In a contactor, a plastic carrier must follow a steel armature both ways without rattle, and this part ties the two together. Take the armature's front face as zero height and the plunger's axis as centre: a 6.5 mm spigot stands there, whose end can be spread to 7.8 mm over the part. The carrier rests on the armature and offers two ledges, 1.2 mm high and 8 mm across, from 8.3 to 9.3 mm left and right of the axis, each with a barb 0.3 mm high whose locking face stands 2 mm from the middle; its underside is at 2.4 mm. The carrier slides on sideways, across the line of the ledges. When the contacts are closed, springs push it away from the armature with 14.6 N, and it should lift by no more than 0.1 mm. Yearly need: 500,000.

The carrier has to be clamped rather than merely hooked, so the link is a leaf spring: extra-hard 301 stainless strip, 0.2 mm thick, stamped and formed.

It lies flat on the armature round the spigot, with a 6.6 mm hole. Each side then steps up 1.05 mm at 45° into a wing that presses on a ledge. The leaf is 18.3 mm long, so the wings end just short of the ledges' roots, and 12 mm wide.

A slot 4 mm wide forks each wing from 5.2 mm outward. The carrier slides on until the forks drop over its barbs, which then keep it from sliding back. Two prongs of 4 mm remain on each side.

With 14.6 N shared by two wings, and the force taken at the very tip, the fork's root sees 7.3 x 3.95 = 29 N mm. Divided by 0.053 mm³ that is about 540 MPa, well within hard strip. The wings are short, but with the step they still give. If the step were just as high as the ledge, the wings would lie on it without force, and I estimate 0.17 mm of lift, which misses the 0.1 mm allowed. So the step is 0.15 mm lower than the ledge. Each wing then presses with 7.3 x 0.15 / 0.17 = 6.4 N, and the lift falls to 0.17 - 0.15 = 0.02 mm. With flat edges, both prongs of each wing would butt against the ledge's square end as the carrier slides on, by 1.2 - 1.05 = 0.15 mm. So the two edges that meet the oncoming ledge are turned up by 0.29 mm: the outer edge of the first prong and the slot's edge of the second. They clear the ledge's end by 1.05 + 0.29 - 1.2 = 0.14 mm. The edge that locks behind the barb stays flat. Only the last 1.2 mm of each prong's length is turned up, beyond a slit 0.4 mm wide, so the fork's root keeps its full width. At the slits the tip force makes 7.3 x 1.6 / 0.039 = about 300 MPa, less than at the root. The leaf goes on the spigot with its turned-up outer edges toward the oncoming carrier; the wrong way round, it stops the carrier at once. On the way, the barbs lift the prongs by 0.15 + 0.3 = 0.45 mm, for which the carrier's underside leaves room: the turned-up edges reach 1.52 + 0.45 = 1.97 mm, against 2.4 mm. With the force at the ledge's inner edge, 3.1 mm from the fork's root, that makes 7.3 x 3.1 / 0.053 x 0.45 / 0.17 = about 1130 MPa. Full-hard 301 yields at about 965 MPa, so I order the strip extra hard, with a tensile strength of at least 1500 MPa. Its rolling direction runs along the leaf, so that the step's bends don't crack. The turned-up edges bend the less favourable way, and so have a radius of 2 mm, ten times the thickness.

The model, in CadQuery:

```python
"""Coupling spring."""

from math import radians, tan
import cadquery as cq

WALL = 1.2
PLAY = 0.1
CLAMP = 0.15  # the free step is this much lower than the carrier's ledges, so that the wings press on them
SPIGOT_D = 6.5
FORK_X = 5.2
FORK_W = 4
FORK_R = 0.8
LEAF_T, LEAF_L, LEAF_W, LEAF_R, LEAF_FLAT, LEAF_ANGLE, LEAF_RISE = 0.2, 18.3, 12, 0.8, 4.1, 45, WALL - CLAMP  # coupling spring
LEAD_L, LEAD_W, LEAD_R, LEAD_SLIT = 1.2, 1.1, 2, 0.4  # turned-up edges that lead the wings onto the ledges, and the slits beside them


def both_sides(half):
    """An outline from its right half."""
    return [*half, *[(-u, v) for u, v in reversed(half)]]


def bends(body, *heights):
    """The bend edges at the given heights, without the leaf's ends."""
    return body.edges("|Y").filter(
        lambda e: abs(e.Center().x) < LEAF_L / 2 - 0.01 and any(abs(e.Center().z - z) < 0.01 for z in heights)
    )


knee = LEAF_FLAT + (LEAF_R + LEAF_T) * tan(radians(LEAF_ANGLE / 2))
run, shift = LEAF_RISE / tan(radians(LEAF_ANGLE)), LEAF_T * tan(radians(LEAF_ANGLE / 2))

leaf = (
    cq.Workplane("XZ")
    .polyline(both_sides([(knee, 0), (knee + run, LEAF_RISE), (LEAF_L / 2, LEAF_RISE), (LEAF_L / 2, LEAF_RISE + LEAF_T),
                          (knee + run - shift, LEAF_RISE + LEAF_T), (knee - shift, LEAF_T)]))
    .close()
    .extrude(LEAF_W / 2, both=True)
)
leaf = bends(leaf, 0, LEAF_RISE + LEAF_T).fillet(LEAF_R + LEAF_T)
leaf = bends(leaf, LEAF_T, LEAF_RISE).fillet(LEAF_R)

hole = cq.Workplane("XY").circle((SPIGOT_D + PLAY) / 2).extrude(2 * LEAF_RISE)
forks = (
    cq.Workplane("XY")
    .rarray(2 * FORK_X + LEAF_L, 1, 2, 1)
    .rect(LEAF_L, FORK_W)
    .extrude(2 * LEAF_RISE)
    .edges("|Z")
    .fillet(FORK_R)
)

# The carrier comes from +Y: the edges that meet its ledges are turned up, and those that lock behind its barbs stay flat
slits = (
    cq.Workplane("XY", origin=(0, (LEAF_W - FORK_W) / 4, 0))
    .rarray(LEAF_L, (LEAF_W + FORK_W) / 2, 2, 2)
    .rect(2 * (LEAD_L + LEAD_SLIT), 2 * LEAD_W)
    .extrude(2 * LEAF_RISE)
    .edges("|Z")
    .fillet(LEAD_SLIT / 2)
)
under_r = LEAD_R + LEAF_T
drop = (under_r**2 - LEAD_W**2) ** 0.5
sector = cq.Workplane("YZ").polyline([(0, 0), (0, -2 * drop), (2 * LEAD_W, -2 * drop)]).close().extrude(2 * LEAD_L, both=True)
lead = cq.Workplane("YZ").circle(under_r).circle(LEAD_R).extrude(LEAD_L).intersect(sector)

leaf = leaf.cut(hole).cut(forks).cut(slits)
for x in (-LEAF_L / 2, LEAF_L / 2 - LEAD_L):
    for edge in (LEAF_W / 2, -FORK_W / 2):
        leaf = leaf.union(lead.translate((x, edge - LEAD_W, LEAF_RISE + under_r)))

result = leaf
```
